Four of these per drone, 1,200 a year, join the ends of two braces to the fuselage and to the rotor booms. The same piece must serve both places. The datum is the face that seats on either neighbour, and the fastening axis is square to it.

At the fuselage it goes into an M5 thread 26 mm deep, over a shim of 0.3 to 0.7 mm. At the boom it passes a 5.3 mm sleeve 16 mm long, a 1 mm washer and a lock nut 6.2 mm high.

The brace ends in a fork with a 5.2 mm slot, whose bottom is 9 mm from the pin. Its ears have a 10 mm radius about an M4 bolt, which lies 12.5 mm from the datum. The brace stands 27 degrees off the fastening axis.

If one brace took a boom's whole twisting moment, it would pull or push with 165 N. Outdoor use.

At 27 degrees, 165 N splits into 147 N along the stud and 75 N across it. The cross force acts 13 mm from the groove behind the thread, where the core is 4 mm thick. Bending and pull together make about 170 MPa there, if the seat gives no help. For a load that reverses, fatigue strength counts, not yield: about 95 MPa for 6061-T6 and 160 for 7075-T6, on smooth bars. So I choose 7075-T6, but even that can't bear 170 MPa for ever, and the seat must help. Its narrowest ring, the sleeve's end, is 5.3 to 7.1 mm across. Under 940 N mm of bending at the datum and the 147 N pull, it stays shut if the stud is tightened to at least 830 N. Each eye is therefore tightened to 1.5 N m, at the boom on top of the lock nut's own drag. That gives about 1,500 N, and little of the reversal then reaches the groove.

Stud, flange and rounded head are turned, then the flats are milled and the eye is drilled and reamed. Black anodising protects it outdoors.

The M5 stud is 24 mm long. Through sleeve, washer and nut that is 23.2 mm, so it just shows past the nut; it also stays clear of the bottom of the tapped hole. The round groove behind the thread avoids a sharp corner.

The tongue is 5 mm thick for the 5.2 mm slot, with a 4.1 mm hole. The flange, 14 mm across, is only 2 mm thick, which leaves 0.5 mm to the fork's ears.

The model, in build123d:

```python
"""Brace eye. An eye bolt: the flange seats on z = 0, the eye's hole lies along x."""

from build123d import *

EYE_D, EYE_T, EYE_REACH, EYE_FLANGE, EYE_STUD = 14, 5, 12.5, 2, (5, 24)  # stud: M5 and its length
RELIEF = 1.5
PIVOT = 4


def block(x0, x1, y0, y1, z0, z1):
    return Solid.make_box(abs(x1 - x0), abs(y1 - y0), abs(z1 - z0), Plane((min(x0, x1), min(y0, y1), min(z0, z1))))


def rod(d, start, way, length):
    return Solid.make_cylinder(d / 2, length, Plane(start, z_dir=way))


X = Vector(1, 0, 0)

r, (d, length) = EYE_D / 2, EYE_STUD
with BuildPart() as eye:
    with BuildSketch(Plane.XZ):
        with BuildLine():
            Polyline((0, EYE_REACH + r), (0, -length), (d / 2 - 0.5, -length), (d / 2, 0.5 - length), (d / 2, -RELIEF))
            ThreePointArc((d / 2, -RELIEF), (d / 2 - 0.5, -RELIEF / 2), (d / 2, 0))
            Polyline((d / 2, 0), (r, 0), (r, EYE_REACH))
            RadiusArc((r, EYE_REACH), (0, EYE_REACH + r), -r)
        make_face()
    revolve(axis=Axis.Z)
    add([block(side * EYE_T / 2, side * 10, -10, 10, EYE_FLANGE, 30) for side in (1, -1)], mode=Mode.SUBTRACT)
    add(rod(PIVOT + 0.1, (-10, 0, EYE_REACH), X, 20), mode=Mode.SUBTRACT)

result = eye.part
```
